Design the fixed axle that carries a pair of small track rollers, one at each side of a steel track frame.

Measure from the middle of the frame:
- Two plates, each 6 mm thick, have their outer faces at ±29 and 20 mm reamed holes in line. The axle goes in from one side and must not turn or creep.
- Each roller has one double-row ball bearing, 15 × 35 × 15.9, with its inner ring from 34 to 49.9. The roller's rim, on which the track runs, reaches from 31 to 68.
- A washer of 24 × 13 × 2.5 and an M12 nut, 10.8 high, clamp each inner ring. The roller's cap leaves room out to 66.

When the robot strikes a kerb, one roller alone may take 3.7 kN. Mud and water reach the frame. We fit six to a robot, 720 a year.

The worst load is 3.7 kN on one roller, whose rim has its middle 15.5 mm outside the shoulder. The bearing sits further in, but it passes the roller's tilting moment on to the axle. That is 57 N m on a 15 mm journal, or 173 MPa, which C45 carries without heat treatment: it yields at about 305 MPa. Everything is round and on one axis, so it is turned, then zinc plated against the mud.

The middle is 20.04 mm, a press fit in the reamed holes. A 24 mm collar from 29 to 34 stops it against the outer plate and is also one bearing's shoulder. At the other end the 20 mm body itself ends at 34 and forms the second shoulder, so the axle can still pass through both plates.

The journals are 14.99 mm, a light fit, so bearings can be changed. Each stops 2 mm short of its ring's outer face, so that the washer clamps the ring and not the axle. A 3 mm relief lets the M12 thread run out. The thread ends at 64.9, just beyond the nut.

CAD program (OpenSCAD, mm):

```openscad
// Roller axle.

$fn = 96;

PITCH = [[3, 0.5], [4, 0.7], [5, 0.8], [6, 1], [8, 1.25], [10, 1.5], [12, 1.75], [16, 2]];  // ISO 261 coarse threads
PRESS = 0.04;
SEAT = 0.01;
WHEEL_GAP = 31;
HUB_LIP = 3;
ROLLER_BEARING = [15, 35, 15.9];
ROLLER_NUT = [12, 15];
JOURNAL_SHORT = 2;
AXLE_RELIEF = 3;
FRAME_GAP = 46;
FRAME_T = 6;
FRAME_OUT = FRAME_GAP / 2 + FRAME_T;
ROLLER_AXLE_D = 20;

// The point at a distance from one corner towards another.
function toward(from, to, distance) =
    let (a = [from[0], from[1]], b = [to[0], to[1]])
    a + (b - a) / norm(b - a) * distance;

// The half section of a turned piece through (radius, z) points; a third value chamfers that corner.
module half_section(points) {
    n = len(points);
    polygon([
        for (k = [0 : n - 1])
            let (p = points[k])
            each len(p) > 2
                ? [toward(p, points[(k + n - 1) % n], p[2]), toward(p, points[(k + 1) % n], p[2])]
                : [p]
    ]);
}

// A fixed axle for twin wheels, pressed in up to its collar.
module axle(diameter, collar, bearing, thread, nut) {
    shoulder = WHEEL_GAP + HUB_LIP;
    middle = (diameter + PRESS) / 2;
    journal = (bearing[0] - SEAT) / 2;
    end = shoulder + bearing[2] - JOURNAL_SHORT;
    core = thread / 2 - 0.7 * lookup(thread, PITCH);
    out = shoulder + bearing[2] + nut;
    tip = [
        [journal, shoulder],
        [journal, end, 0.5],
        [core, end],
        [core, end + AXLE_RELIEF],
        [thread / 2, end + AXLE_RELIEF],
        [thread / 2, out, 1.2],
        [0, out]
    ];
    lower_tip = [
        for (k = [len(tip) - 1 : -1 : 0])
            let (p = tip[k])
            len(p) > 2 ? [p[0], -p[1], p[2]] : [p[0], -p[1]]
    ];

    rotate_extrude()
        half_section(concat(
            lower_tip,
            [
                [middle, -shoulder, 0.5],
                [middle, collar],
                [diameter / 2 + 2, collar],
                [diameter / 2 + 2, shoulder, 1.5]
            ],
            tip
        ));
}

axle(ROLLER_AXLE_D, FRAME_OUT, ROLLER_BEARING, ROLLER_NUT[0], ROLLER_NUT[1]);
```
